An optical sensor lights a wafer's edge from below with parallel light. This part holds the lamp and the lens in line and at the right distance. Depths in mm, down from a shoulder in the sensor's frame.

- The frame's bore is 34 H7, open at the bottom. The shoulder at its upper end is 32.4 across inside. An M3 set screw enters from the side at 10.5.
- The lens is 30 across and 1.2 thick at its edge, with its flat face down. Its focus lies 18 behind that face. It is bonded in.
- The lamp is an LED, 3.2 x 1.6 and 1 high, on a round board of 28 x 1.6. Two M2 x 5 screws, 19 apart, come up through the board.
- The beam must be at least 25 wide.
- Stray light must be kept low.
- 60 are made a year.

Lamp and lens share one turned piece, so their distance doesn't depend on assembly. The LED stands 1 mm above the lower face and the focus is 18 mm long, so the lens seat is 19 mm up. The seat is 30.1 mm across and 1.5 deep. Its ledge leaves a 28 mm beam.

The floor is 5 mm thick, enough for the 3.4 mm of M2 screw that pass the board. A 10 mm hole in it surrounds the LED. At the floor's top, 4 mm above the lamp, light bound for the lens's rim is only 14 x 4 / 18 = 3.1 mm off the axis. The hole lets all of it through and stops much of the steeper light.

Outside, 33.97 mm slides in the H7 bore up to the shoulder. The wall is 3 mm where the set screw presses. The piece is 6061, anodised black against reflections.

The model, in FreeCAD:

```python
"""Lens barrel. Holds the lamp at the focus of the lens.

It is built upward from its lower face, z = 0; its top, z = 20.5, meets the shoulder in the frame.
BARREL_Z and LENS_Z are heights above the frame's underside, which lies 29.5 below that shoulder.
"""

import math
import FreeCAD as App
import Part
from FreeCAD import Vector

SLIP = 0.03  # comes off a pilot that slides into an H7 bore
EDGE = 0.5  # chamfer on handled edges and lead-ins
LENS_D = 30
LENS_FOCUS = 18
LENS_CLEAR_D, LENS_PLAY = 28, 0.1
BARREL_D, BARREL_Z, BARREL_FLOOR, BARREL_STOP_D, LENS_SEAT = 34, 9, 5, 10, 1.5
LED_H = 1
LENS_Z = BARREL_Z + LED_H + LENS_FOCUS
LAMP_SCREW_PITCH = 19


def polar(radius, angle):
    return radius * math.cos(math.radians(angle)), radius * math.sin(math.radians(angle))


def bolt_circle(pcd, count, start=45):
    return [polar(pcd / 2, start + k * 360 / count) for k in range(count)]


def half_section(points, z0=0):
    """Half the section of a turned piece, from (diameter, height) pairs; z0 becomes its origin."""
    corners = [Vector(d / 2, 0, z - z0) for d, z in points]
    return Part.Face(Part.makePolygon(corners + corners[:1]))


LAMP_SCREWS = bolt_circle(LAMP_SCREW_PITCH, 2, 90)

outer, top, seat = BARREL_D - SLIP, LENS_Z + LENS_SEAT, LENS_D + LENS_PLAY
section = half_section([
    (BARREL_STOP_D, BARREL_Z), (outer, BARREL_Z), (outer, top - EDGE), (outer - 2 * EDGE, top), (seat, top), (seat, LENS_Z),
    (LENS_CLEAR_D, LENS_Z), (LENS_CLEAR_D, BARREL_Z + BARREL_FLOOR), (BARREL_STOP_D, BARREL_Z + BARREL_FLOOR)], BARREL_Z)
barrel = section.revolve(Vector(0, 0, 0), Vector(0, 0, 1), 360)
for x, y in LAMP_SCREWS:
    barrel = barrel.cut(Part.makeCylinder(2 / 2, BARREL_FLOOR, Vector(x, y, 0)))

result = barrel
Part.show(result)
```
